To teach a welding robot, the operator leads it by a round handle, 20 mm thick and 87 mm long, with an M6 thread in its end. This part joins the handle to a force sensor, on the sensor's axis. The sensor is 66 mm across; its measuring face is a boss 47 mm in diameter, 2 mm high, with four M4 threads, 10 mm deep, on a 40 mm circle. The hand may push with 200 N, the sensor's limit, at the handle's tip, and shouldn't rest on the sensor's body, where its force would go unmeasured. Gloves, dust and some spatter are usual. The yearly number is 300.

A plain disc does this, turned from a slice of 6061-T6 bar, drilled and anodised. It is 72 mm across, 3 mm more than the sensor all round, so a hand that slides down lands on the measured side.

The handle is held by an M6 button screw from below. Its head sinks 3.5 mm into the 6 mm plate and stays clear of the sensor's face, with 2.5 mm of metal left under it. A push of 200 N at the tip gives 200 × 0.087 = 17 N m at the handle's foot. Over its 10 mm radius this asks 1.7 kN of the screw, which an M6 bears easily.

Four M4 screws hold the plate from above. Their counterbores are only 2 mm deep, which keeps 4 mm under the heads. Both edges of the rim have 1 mm chamfers for the glove.

CAD program (OpenSCAD, mm):

```openscad
// Grip plate.

$fn = 192;

CLEAR_M4 = 4.5;
CLEAR_M6 = 6.6;
GRIP_CIRCLE = 40;
GRIP_PLATE_D = 72;
GRIP_PLATE_T = 6;
EDGE = 1;
eps = 0.01;

// A turned disc with both rims chamfered.
module disc(d, t, edge) {
    rotate_extrude()
        polygon([
            [0, 0], [d / 2 - edge, 0], [d / 2, edge],
            [d / 2, t - edge], [d / 2 - edge, t], [0, t]
        ]);
}

// A hole down from z = 0. sink: a counterbore's diameter and depth.
module hole_room(d, depth, sink) {
    translate([0, 0, -depth])
        cylinder(d = d, h = depth);
    translate([0, 0, -sink[1]])
        cylinder(d = sink[0], h = sink[1] + eps);
}

difference() {
    disc(GRIP_PLATE_D, GRIP_PLATE_T, EDGE);

    // grip screws
    for (angle = [0 : 90 : 270])
        rotate([0, 0, angle])
            translate([GRIP_CIRCLE / 2, 0, GRIP_PLATE_T])
                hole_room(CLEAR_M4, GRIP_PLATE_T + 0.5, sink = [7.5, 2]);

    // grip
    mirror([0, 0, 1])
        hole_room(CLEAR_M6, GRIP_PLATE_T + 0.5, sink = [11, 3.5]);
}
```
